- Carries a hand-turned classroom engine on a desk; 400 a year.
- Datum: middle of the base's plan, at desk level.
- The engine's foot, 130 × 32 mm, stands centrally on a flat seat 22 mm above the desk. It has two M6 threads, 13 mm deep, 40 mm left and right of the middle.
- Each thread can be pulled upward with 650 N when a pupil hauls on the engine.
- Engine without base: about 3.7 kg, centre of gravity no higher than 120 mm. Complete: 6 kg at most.
- Must stand on a desk tilted by 10 degrees, on four rubber pads, 12 mm across and 3.5 mm thick.
- A wheel turns 44 mm above the desk, from 55 mm right of the middle outward.
- Plan space: 400 × 170 mm. Dry rooms, bare hands.

Weight low down is welcome, but only 2.3 kg is left for it. Grey iron, sand cast and painted, suits 400 a year. A solid block of 238 × 148 mm with sloping sides would be about 610 cm³, or 4.4 kg, so a core hollows it to walls of 5 to 8 mm and roughly 1.7 kg.

The pads sit under the corners, 64 mm from the middle across the depth. A 10 degree tilt shifts the weight by only 120 × tan 10° = 21 mm. Each pad lies in a milled seat 2.5 mm deep and stands 1 mm proud, so iron never touches the desk.

Inside, two bosses come down to 11.5 mm above the desk, and a screw seat 12 mm across is sunk into each, up to 13 mm. That leaves 9 mm of iron under the foot, and an M6 × 20 screw reaches 11 mm into the thread with its head hidden. The top seat, screw seats and pad seats are milled; draft and rounded corners serve the foundry.

CAD program (FreeCAD, mm):

```python
"""Base."""

import math

import FreeCAD as App
import Part
from FreeCAD import Vector

DRAFT, STOCK = 1.5, 1.5  # of castings: degrees, and mm for machining
BASE_L, BASE_H = 238, 22
BASE_W = 148
SLOPE, LEDGE, LEDGE_H = 11, 5, 18
TOP_L, TOP_W = BASE_L - 2 * (SLOPE + LEDGE), BASE_W - 2 * (SLOPE + LEDGE)
SKIRT_H, FEET_H, FEET = 6, 2, 18
RUBBER_H = 3.5
RUBBER_OUT = 1
RUBBER_SEAT_D = 13
BASE_WALL, HOLLOW_INSET, BOLT_SEAT = 5, 22, 13  # hollow below
BOLT_X = 40


def rounded(length, width, radius, z=0):
    x, y = length / 2, width / 2
    a, b = x - radius, y - radius
    mid = radius * math.sqrt(0.5)
    outline = [
        Part.LineSegment(Vector(-a, -y, z), Vector(a, -y, z)),
        Part.Arc(Vector(a, -y, z), Vector(a + mid, -b - mid, z), Vector(x, -b, z)),
        Part.LineSegment(Vector(x, -b, z), Vector(x, b, z)),
        Part.Arc(Vector(x, b, z), Vector(a + mid, b + mid, z), Vector(a, y, z)),
        Part.LineSegment(Vector(a, y, z), Vector(-a, y, z)),
        Part.Arc(Vector(-a, y, z), Vector(-a - mid, b + mid, z), Vector(-x, b, z)),
        Part.LineSegment(Vector(-x, b, z), Vector(-x, -b, z)),
        Part.Arc(Vector(-x, -b, z), Vector(-a - mid, -b - mid, z), Vector(-a, -y, z)),
    ]
    return Part.Wire([curve.toShape() for curve in outline])


def drafted(length, width, radius, start, end, angle=DRAFT):
    """A cast feature: the rounded rectangle at level start, narrowing toward level end."""
    height = abs(end - start)
    inset = height * math.tan(math.radians(angle))
    x, y = length / 2, width / 2
    a, b = x - radius, y - radius
    across = Part.makePolygon(
        [
            Vector(-x, -b, 0),
            Vector(x, -b, 0),
            Vector(x - inset, -b, height),
            Vector(inset - x, -b, height),
            Vector(-x, -b, 0),
        ]
    )
    along = Part.makePolygon(
        [
            Vector(-a, -y, 0),
            Vector(-a, y, 0),
            Vector(-a, y - inset, height),
            Vector(-a, inset - y, height),
            Vector(-a, -y, 0),
        ]
    )
    corner = Part.makeCone(radius, radius - inset, height, Vector(0, 0, 0), Vector(0, 0, 1), 90)
    corners = [
        corner.rotated(Vector(0, 0, 0), Vector(0, 0, 1), turn).translated(Vector(cx, cy, 0))
        for turn, cx, cy in ((0, a, b), (90, -a, b), (180, -a, -b), (270, a, -b))
    ]
    feature = Part.Face(across).extrude(Vector(0, 2 * b, 0))
    feature = feature.fuse([Part.Face(along).extrude(Vector(2 * a, 0, 0))] + corners).removeSplitter()
    if end < start:
        feature = feature.mirror(Vector(0, 0, 0), Vector(0, 0, 1))
    return feature.translated(Vector(0, 0, start))


FEET_AT = [(x * (BASE_L - FEET - 1.5) / 2, y * (BASE_W - FEET - 1.5) / 2) for x in (-1, 1) for y in (-1, 1)]


def base_feet(start, end, angle=DRAFT):
    foot = drafted(FEET, FEET, 3.5, start, end, angle)
    return [foot.translated(Vector(x, y, 0)) for x, y in FEET_AT]


def base_pattern():
    """Parted at the skirt's lower edge."""
    sections = [
        rounded(BASE_L - 2 * inset, BASE_W - 2 * inset, 3, z)
        for z, inset in ((FEET_H, 0), (SKIRT_H, 0.15), (LEDGE_H, SLOPE))
    ]
    pattern = Part.makeLoft(sections, True, True)
    ledge = max(pattern.Faces, key=lambda face: face.CenterOfMass.z)
    pattern = pattern.makeFillet(2.5, ledge.Edges)
    pattern = pattern.fuse(drafted(TOP_L, TOP_W, 3, LEDGE_H, BASE_H)).removeSplitter()
    top_foot = [
        edge
        for edge in pattern.Edges
        if all(
            abs(v.X) < TOP_L / 2 + 1 and abs(v.Y) < TOP_W / 2 + 1 and abs(v.Z - LEDGE_H) < 0.01
            for v in edge.Vertexes
        )
    ]
    pattern = pattern.makeFillet(2, top_foot)
    return pattern.fuse(base_feet(FEET_H, RUBBER_OUT)).removeSplitter()


def base_core():
    sections = [
        rounded(BASE_L - 2 * inset, BASE_W - 2 * inset, 4, z)
        for z, inset in ((FEET_H, BASE_WALL), (BASE_H - BASE_WALL, HOLLOW_INSET))
    ]
    core = Part.makeLoft(sections, True, True).cut(base_feet(FEET_H, BASE_H, -DRAFT))
    for x in (-BOLT_X, BOLT_X):
        boss = Part.makeCone(
            10, 16, BASE_H - BASE_WALL - BOLT_SEAT + STOCK, Vector(x, 0, BOLT_SEAT - STOCK)
        )
        core = core.cut(boss)
    return core


BOLTS_AT = [(-BOLT_X, 0), (BOLT_X, 0)]

result = base_pattern().cut(base_core())
for x, y in BOLTS_AT:
    result = result.cut(Part.makeCylinder(6, STOCK, Vector(x, y, BOLT_SEAT - STOCK)))
    result = result.cut(Part.makeCylinder(6.6 / 2, BASE_H + 1, Vector(x, y, 0)))
for x, y in FEET_AT:
    result = result.cut(Part.makeCylinder(RUBBER_SEAT_D / 2, RUBBER_H, Vector(x, y, 0)))
result = result.removeSplitter()
Part.show(result)
```
